A quick-release seat is needed between a gimbal's lower plate and a 38 mm Arca-type camera plate with 45° flanks. Let x run across the camera plate from its middle and y along it from the lower plate's centre line. The lower plate is flat on top, 32.4 mm wide there, with M3 threads at (-9, -9) and (9, 9). A loose jaw clamps the rear flank, drawn down by an M3 stud at (23.5, -4). Beneath the camera plate runs a safety catch at y = -15: a slide 4 mm wide and 2.5 mm thick, with a 3.4 mm nose that passes up through the seat at x = 5.7, a stroke of 2.8 mm forwards, a 5 mm button at the rear and a 10 mm spring in front. Camera and plate weigh up to 22 N at any angle. 200,000 a year.

One flank needs a fixed lip and the other a flat base for the jaw. That is a constant section, so the seat is a 42 mm length of 6063-T6 extrusion, anodised so that the camera plate slides without galling.

- The lip leans over at 45° and holds the front flank along the full 42 mm. It rises only 4.6 mm.
- Thickness is set by the catch: 2.5 mm of slide, 0.3 mm of play and a 1.2 mm roof make 4 mm.
- The catch's channel is milled from below, 4.2 mm wide, so the lower plate, which reaches under 3.2 mm of the slide's 4 mm, keeps the catch in and no cover is needed. Slots for nose and button open through the roof. Corners of 1.5 mm suit a 3 mm cutter.
- The seat reaches 28.5 mm behind the middle, which gives the jaw's heel a footing beyond its stud.
- The two M3 screws are countersunk, as the camera plate passes over them. The jaw's stud has a thread through the full 4 mm.

CAD program (CadQuery, mm):

```python
"""Plate seat. The camera plate's middle is at x = 40, the lower plate's centre line at y = -4 and the seat's underside at z = -51; x points to the rear."""

import cadquery as cq

PLATE_Y = -4
PLATE_Z = -59.5
PLATE_T = 8.5
SEAT_X, SEAT_Y, SEAT_T, SEAT_SCREWS = 40, (-27, 15), 4, [(31, PLATE_Y - 9), (49, PLATE_Y + 9)]
ARCA_W = 38
UPPER_Z = PLATE_Z + PLATE_T + SEAT_T
UPPER_JAW = (SEAT_X + ARCA_W / 2 + 4.5, -8)
CATCH_AT, CATCH_W, CATCH_T, CATCH_NOSE, CATCH_BUTTON, CATCH_STROKE = (SEAT_X + 5.7, -19), 4, 2.5, 3.4, (5, 3), 2.8  # the camera plate's safety catch
CATCH_SPRING = (2.5, 0.3, 10, 12.5)

SEAT_FRONT = SEAT_X - ARCA_W / 2 - 1
SEAT_SECTION = [(SEAT_FRONT - 2.5, UPPER_Z - SEAT_T), (UPPER_JAW[0] + 5, UPPER_Z - SEAT_T), (UPPER_JAW[0] + 5, UPPER_Z), (SEAT_FRONT, UPPER_Z), (SEAT_FRONT + 3.6, UPPER_Z + 3.6), (SEAT_FRONT + 3.6, UPPER_Z + 4.6), (SEAT_FRONT - 0.5, UPPER_Z + 4.6), (SEAT_FRONT - 2.5, UPPER_Z + 2.6)]
SEAT_BACK, CATCH_Z, CATCH_TAIL = UPPER_JAW[0] + 5, UPPER_Z - SEAT_T + 0.1 + CATCH_T, CATCH_AT[0] - 2.7
CATCH_CORNER = 1.5
CATCH_ROOM = [(CATCH_TAIL - CATCH_SPRING[2] - 0.15, SEAT_BACK + 3, CATCH_W + 0.2, CATCH_Z + 0.2),
              (CATCH_AT[0] - CATCH_NOSE / 2 - CATCH_STROKE - 0.1, CATCH_AT[0] + CATCH_NOSE / 2, CATCH_NOSE + 0.2, UPPER_Z + 0.5),
              (SEAT_BACK - CATCH_STROKE - 1, SEAT_BACK + 3, CATCH_BUTTON[0] + 0.4, UPPER_Z + 0.5)]

seat = (
    cq.Workplane("XZ", origin=(0, SEAT_Y[0], 0))
    .polyline(SEAT_SECTION)
    .close()
    .extrude(SEAT_Y[0] - SEAT_Y[1])
)

for x0, x1, wide, ceiling in CATCH_ROOM:
    room = (
        cq.Workplane("XY", origin=((x0 + x1) / 2, CATCH_AT[1], UPPER_Z - SEAT_T))
        .rect(x1 - x0, wide)
        .extrude(ceiling - (UPPER_Z - SEAT_T))
        .edges("|Z")
        .fillet(CATCH_CORNER)
    )
    seat = seat.cut(room)

# countersunk screw holes and the upper jaw's M3 thread
top = cq.Workplane("XY", origin=(0, 0, UPPER_Z))
seat = seat.copyWorkplane(top).pushPoints(SEAT_SCREWS).cskHole(3.2, 7, 90)
seat = seat.copyWorkplane(top).pushPoints([UPPER_JAW]).hole(3)

result = seat
```
